Design the lever that a cam swings to open a bottle gripper. It turns through 31° on a fixed 7 mm post, in two plastic bushes with 9 mm bodies, 8 mm long, and 11.8 mm flanges. Heights count from the lower flange's bearing face; the upper flange bears at 32.

Parallel to the post, 23.5 mm away, runs a 6 mm axle. It carries a roller of 28 mm diameter with a 12 mm wide rim. The roller's hub is 11 mm in diameter, 19.6 mm long and centred at height 13, and it needs 0.4 mm of end play. The axle's lower end drives a block whose top lies at −2.25.

The cam pushes the roller with up to 150 N, square to the lever. The block pushes back equally at height −7. The roller must be replaceable. The lever is sprayed with hot disinfectant. Yearly need: 300.

The roller is loaded at height 13 and the block at −7, so the axle tries to tip. I hold it at both ends, in bosses with 20 mm between them. That leaves the roller its 0.4 mm of end play.

The tipping puts 150 × 20/25.5 = 118 N on each boss, in opposite directions. Each boss sits on a lug 3 mm thick and 10.5 mm wide. At the sleeve the lug sees 118 × 17.5/55 = 38 MPa, low for 316. Coves of 2.5 mm radius soften the lugs' roots.

The sleeve is 12 mm in diameter and 32 mm long. It leaves a 1.5 mm wall round the bushes and 3.5 mm of room beside the roller.

With walls this thin and 300 pieces a year, I mill it from solid and ream the bores. A 1.6 mm cross hole at height 26 takes a split pin through boss and axle, so the roller comes off without a press.

The model, in build123d:

```python
"""Lever."""

import math
from build123d import *

LEVER = 23.5
SPLIT_D = 1.6
SLEEVE_D = 12
SLEEVE_L = 32
SLEEVE_BORE = 9
LUG_W, LUG_T, LUG_TOP, LUG_BLEND, LUG_COVE, LUG_FILLET = 10.5, 3, 28, 6.5, 2.5, 1
BOSS_D, BOSS_LOW, BOSS_UNDER, BOSS_TOP, BOSS_EDGE = 12, -2, 23, 29, 0.5
AXLE_D = 6
AXLE_HOLE_Z = 26


def rounded(corners):
    """A polygon of corners (x, y, radius)."""
    with BuildSketch() as sketch:
        Polygon(*[c[:2] for c in corners], align=None)
        for x, y, radius in corners:
            if radius:
                fillet(sketch.vertices().sort_by_distance((x, y, 0))[0], radius)
    face = sketch.face()
    return face if face.normal_at().Z > 0 else -face


def section(profile):
    """Half the section of a turned piece, from corners (diameter, z) or (diameter, z, radius)."""
    return Plane.XZ * rounded([(d / 2, z, r[0] if r else 0) for d, z, *r in profile])


UP = (Align.CENTER, Align.CENTER, Align.MIN)
DOWN = (Align.CENTER, Align.CENTER, Align.MAX)


def lever_outline():
    with BuildSketch() as sketch:
        Circle(SLEEVE_D / 2)
        Rectangle(LEVER, LUG_W, align=(Align.MAX, Align.CENTER))
        with Locations((-LEVER, 0)):
            Circle(BOSS_D / 2)
        fillet([v for v in sketch.vertices() if abs(abs(v.Y) - LUG_W / 2) < 1e-6], LUG_BLEND)
    return sketch.face()


def gap_outline():
    """The gap between the lugs, seen along y; the step under the upper boss is coved."""
    under, step, tip = LUG_TOP - LUG_T, BOSS_D / 2 - LEVER, -LEVER - BOSS_D
    drop = math.sqrt(LUG_COVE**2 - (LUG_COVE - under + BOSS_UNDER) ** 2)
    root = -SLEEVE_D / 2 - LUG_COVE
    with BuildSketch() as sketch:
        with BuildLine():
            Polyline((step - drop, BOSS_UNDER), (tip, BOSS_UNDER), (tip, LUG_T), (root, LUG_T), (root, under), (step, under))
            RadiusArc((step, under), (step - drop, BOSS_UNDER), -LUG_COVE)
        make_face()
    return sketch.face()


under = LUG_TOP - LUG_T
with BuildPart() as lever:
    extrude(lever_outline(), SLEEVE_L, dir=(0, 0, 1))
    revolve(section([(SLEEVE_D, LUG_TOP, LUG_FILLET), (4 * LEVER, LUG_TOP), (4 * LEVER, SLEEVE_L), (SLEEVE_D, SLEEVE_L)]), Axis.Z, mode=Mode.SUBTRACT)
    revolve(section([(SLEEVE_D, LUG_T, LUG_COVE), (2 * SLEEVE_D, LUG_T), (2 * SLEEVE_D, under), (SLEEVE_D, under, LUG_COVE)]), Axis.Z, mode=Mode.SUBTRACT)
    extrude(Plane.XZ * gap_outline(), BOSS_D, both=True, mode=Mode.SUBTRACT)
    with Locations((-LEVER, 0, LUG_TOP)):
        Cylinder(BOSS_D / 2, BOSS_TOP - LUG_TOP, align=UP)
    chamfer(lever.edges().filter_by(GeomType.CIRCLE).filter_by(lambda e: e.is_closed and abs(e.center().Z - BOSS_TOP) < 1e-6 and e.center().X < -LEVER / 2), BOSS_EDGE)
    with Locations((-LEVER, 0, 0)):
        Cylinder(BOSS_D / 2, -BOSS_LOW, align=DOWN)
        Hole(AXLE_D / 2)
    Hole(SLEEVE_BORE / 2)
    with Locations(Location((-LEVER, 0, AXLE_HOLE_Z), (90, 0, 0))):
        Hole(SPLIT_D / 2)

result = lever.part
```
